Background: this upright shaft turns a valve's stem through 90° in about 35 s, at 40 Nm. Heights count from the actuator's mounting face.

- Below: the valve's 14 mm square stem reaches up to 13 mm.
- Bushes of 25 mm bore lie at 17 to 28.5 mm and 45 to 56.5 mm; their flanges, at 28.5 and 45 mm, take end thrust.
- Between them a toothed sector drives the shaft. Its bore is 30.2 mm with two flats 26.16 mm apart, from 28.5 to 44.6 mm.
- A stop ring with a 16.2 mm square bore rests at 56.8 mm, under a 22 mm circlip whose groove starts at 62.4 mm.
- A hand lever sits on the same square from 64 to 77 mm and snaps into a groove at 73.2 to 75.2 mm. A 16 mm spanner must fit in its place.
- The disc's direction must show with the lever off. The disc lies along the program's y axis, parallel to two sides of the stem's square. The sector's flats lie across it, and the square bores of stop ring and lever are turned by 45° to it.
- 10,000 pieces a year.

Everything is on one axis, so the shaft is turned from C45 bar, then milled and broached.

The journals are 24.95 mm. A 30 mm hub between the bushes has flats 25.95 mm apart for the sector, and leaves 0.4 mm of end play. The socket is 14.05 mm square and 16 mm deep. Its pilot hole of 14.5 mm leaves the broach only the corners to cut, and goes 4 mm deeper for the chips. At the socket's corners 2.5 mm of wall remains; taking the corner circle as the bore, 40 Nm gives about 22 MPa.

Above 56.8 mm the shaft becomes a 16 mm square with corners at 22 mm. The step carries the stop ring, and the square fits lever and spanner. Two grooves of 21 mm diameter take circlip and lever. A 1 mm slot across the top lies as the disc does.

CAD program (build123d, mm):

```python
"""Output shaft."""

from build123d import *

SQUARE = 14
PLAY = 0.05
CLIP_SLOT = 1.3
SHAFT_D = 25
BUSH_PAD = 27
BUSH_FLANGE = 1.5
HOUSING_Z = 46.5
HOUSING_TOP = 56.5
HUB_D, HUB_FLATS, HUB_Z, HUB_TOP = 30, 26, BUSH_PAD + BUSH_FLANGE, HOUSING_Z - BUSH_FLANGE - 0.4
SHAFT_END, SOCKET_DEPTH, PILOT_D, PILOT_DEPTH = 0, 16, 14.5, 20
LEVER_SQUARE, LEVER_CORNERS, SQUARE_Z, LEVER_Z, LEVER_TOP = 16, 22, HOUSING_TOP + 0.3, 64, 77
CATCH_Z, CATCH_W, CATCH_D = 73.2, 2, 21  # groove for the lever's barbs
RING_CLIP_Z = LEVER_Z - 1.6
UP = (Align.CENTER, Align.CENTER, Align.MIN)


def outline(points, radius=0, inset=0):
    """A polygon with rounded corners, drawn in by inset."""
    with BuildSketch() as shape:
        Polygon(*points, align=None)
        if inset:
            offset(amount=-inset, kind=Kind.INTERSECTION)
        if radius:
            fillet(shape.vertices(), radius)
    return shape.sketch


def rect(x0, x1, y0, y1, radius=0):
    return outline([(x0, y0), (x1, y0), (x1, y1), (x0, y1)], radius)


def drafted(sketch, z0, z1, angle=0):
    """The sketch extruded from z0 to z1; its sides lean in by angle on the way."""
    solids = [Solid.extrude(Pos(0, 0, z0) * face, (0, 0, z1 - z0)) for face in sketch.faces()]
    if angle:
        start = Plane((0, 0, z0), z_dir=(0, 0, z1 - z0))
        solids = [s.draft([f for f in s.faces() if abs(f.normal_at().Z) < 0.01], start, angle) for s in solids]
    return solids[0] if len(solids) == 1 else Compound(solids)


def turned(*profile):
    """Points (r, z) revolved about z."""
    return Solid.revolve(Face(Wire.make_polygon([(r, 0, z) for r, z in profile])), 360, Axis.Z)


r, hub, corner, catch = (SHAFT_D - PLAY) / 2, HUB_D / 2, LEVER_CORNERS / 2, CATCH_D / 2
with BuildPart() as shaft:
    add(turned((0, SHAFT_END), (r - 0.5, SHAFT_END), (r, SHAFT_END + 0.5), (r, HUB_Z), (hub, HUB_Z), (hub, HUB_TOP), (r, HUB_TOP), (r, SQUARE_Z), (corner, SQUARE_Z),
               (corner, LEVER_TOP - 1), (corner - 0.6, LEVER_TOP), (0, LEVER_TOP)))
    add([turned((catch, z), (r, z), (r, z + w), (catch, z + w)) for z, w in ((CATCH_Z, CATCH_W), (RING_CLIP_Z, CLIP_SLOT))], mode=Mode.SUBTRACT)
    with BuildSketch(Plane.XY.offset(SQUARE_Z)):
        Circle(HUB_D)
        Rectangle(LEVER_SQUARE, LEVER_SQUARE, rotation=45, mode=Mode.SUBTRACT)
    extrude(amount=LEVER_TOP, mode=Mode.SUBTRACT)
    Box(2 * HUB_D, HUB_FLATS - PLAY, 2 * LEVER_TOP, mode=Mode.INTERSECT)  # flats through which the sector drives the shaft
    add(drafted(rect(-0.5, 0.5, -hub, hub), LEVER_TOP - 0.5, LEVER_TOP), mode=Mode.SUBTRACT)  # lies as the disc does
    add(turned((0, 0), (PILOT_D / 2, 0), (PILOT_D / 2, PILOT_DEPTH), (0, PILOT_DEPTH + 0.3 * PILOT_D)), mode=Mode.SUBTRACT)
    Box(SQUARE + PLAY, SQUARE + PLAY, SOCKET_DEPTH, align=UP, mode=Mode.SUBTRACT)  # ISO 5211 socket

result = shaft.part
```
